- Visible top and electrical shield of a mini humbucking guitar pickup; nickel look, touched by sweaty hands.
- Datum: centre of the baseplate's upper face, z = 0.
- Goes down over the baseplate, 64 mm long and 26.0 mm across its raised edges, with its underside at z = -1. The two must be joined electrically from below.
- Presses on two coil bobbins, each 63.4 x 12.2 mm with round ends and top edges rounded to R0.4, at y = ±6.5, tops at z = 14.2.
- Six screw heads, 3.4 mm across, at x = ±5, ±15, ±25, y = -6.5. They rise and sink through it and are turned from above.
- Stands in a ring's window of 66.5 x 28.6 mm, corners R2.7, with at least 0.3 mm clear all round. The ring's top is at z = 13.2.
- Must not disturb the magnetic field.
- A hand leans on it with 100 N.
- Volume: 6,000 a year.

A closed shell this deep, at 6,000 a year, is a deep drawing. Nickel silver draws well, solders and is not magnetic, and it conducts worse than brass, so eddy currents cost less treble. It is buffed and nickel plated.

The sheet is 0.5 mm thick. It can be thin because the bobbins lie directly under the top and take the hand's load.

Outside it measures 65.4 x 27.3 mm, which leaves 0.55 and 0.65 mm a side in the window. Inside, 26.3 mm leaves 0.15 mm a side for solder at the baseplate's edges. The depth of 16.5 mm brings the rim 0.8 mm below the baseplate's sheet, so the solder has a wall to run against.

Corners are R2.5 and the top edge R1.5 outside, so the punch has at least 1 mm, two thicknesses, to draw over.

The six holes are pierced after drawing, which would pull them out of shape. At 4.1 mm they clear the heads by 0.35 mm all round, and their rims are broken to 4.6 mm.

The model, in FreeCAD:

```python
"""Cover. Drawn shell, top face on z = 0."""

import FreeCAD as App
import Part
from FreeCAD import Vector

POLES, POLE_PITCH, ROW_Y = 6, 10, 6.5
COVER_L, COVER_W, COVER_R, COVER_EDGE_R = 65.4, 27.3, 2.5, 1.5
COVER_HOLE_D, COVER_HOLE_RIM_D = 4.1, 4.6
COVER_H = 16.5
COVER_T = 0.5
POLE_X = [(k - (POLES - 1) / 2) * POLE_PITCH for k in range(POLES)]


def cover_form(inset, depth=COVER_H):
    """The cover as a solid, so far inside its outer faces."""
    length = COVER_L - 2 * inset
    width = COVER_W - 2 * inset
    form = Part.makeBox(
        length, width, depth - inset, Vector(-length / 2, -width / 2, -depth)
    )
    upright = [e for e in form.Edges if abs(e.tangentAt(e.FirstParameter).z) > 0.9]
    form = form.makeFillet(COVER_R - inset, upright)
    top = max(form.Faces, key=lambda f: f.CenterOfMass.z)
    return form.makeFillet(COVER_EDGE_R - inset, top.Edges)


# 90 degree countersink: as deep as the radius grows
rim_depth = (COVER_HOLE_RIM_D - COVER_HOLE_D) / 2

holes = []
for x in POLE_X:
    holes.append(
        Part.makeCylinder(
            COVER_HOLE_D / 2, 2 * COVER_T, Vector(x, -ROW_Y, -2 * COVER_T)
        )
    )
    holes.append(
        Part.makeCone(
            COVER_HOLE_D / 2,
            COVER_HOLE_RIM_D / 2,
            rim_depth,
            Vector(x, -ROW_Y, -rim_depth),
        )
    )

cover = cover_form(0).cut(cover_form(COVER_T))
for hole in holes:
    cover = cover.cut(hole)

result = cover
Part.show(result)
```
